- Keeps a small lithium pouch cell from rattling under the circuit board of a toy quadcopter.
- The gap between board and cell is 1.9 mm. Datum: the board's centre, +y to the rear.
- The cell's face is 15 mm wide and runs from y = -7.25 to 8.75.
- The cell's two leads pass on either side and leave 5.8 mm between them.
- Two soldered pins, 0.4 mm across, end flush with the board at (±0.63, 5.55) and must not touch the pouch. A switch begins at y = 7.85.
- In a 1.5 m fall stopped within 6 mm, the 2.75 g cell can press with 6.7 N.
- It has to stay on the board while the cell is folded over it.
- Indoor temperatures; 200,000 a year.

The gap varies with the cell and the mouldings, so the filler has to be soft. I use self-adhesive foam, die cut from strip: the adhesive holds it to the board while the cell is folded over.

- **Thickness:** 2.5 mm free, squeezed to 1.9 mm. That is 24 % of compression, which keeps a steady push on the cell.
- **Width:** 5 mm, which leaves 0.4 mm to the lead on each side.
- **Length:** 10 mm. Placed from y = -3.5 to 6.5, it passes the two pin ends by 0.75 mm and stays 1.35 mm clear of the switch. Placed 0.7 mm further forward, almost centred on the cell, it would pass the pins by only 0.05 mm, which neither die cutting nor placing by hand can hold, and the pouch could touch a bare pin in a fall.
- **Corners:** 0.5 mm radius.

In the fall, 6.7 N on 50 mm² is 0.13 MPa. The foam may flatten fully for a moment, so this has to be tested.

The model, in CadQuery:

```python
"""Foam pad, drawn free. The origin is the middle of its face toward the cell, and goes 1.5 mm behind the board's centre; +z points to the board."""

import cadquery as cq

FOAM_W = 5
FOAM_L = 10
FOAM_T = 2.5
FOAM_R = 0.5

result = (
    cq.Workplane("XY")
    .rect(FOAM_W, FOAM_L)
    .extrude(FOAM_T)
    .edges("|Z")
    .fillet(FOAM_R)
)
```
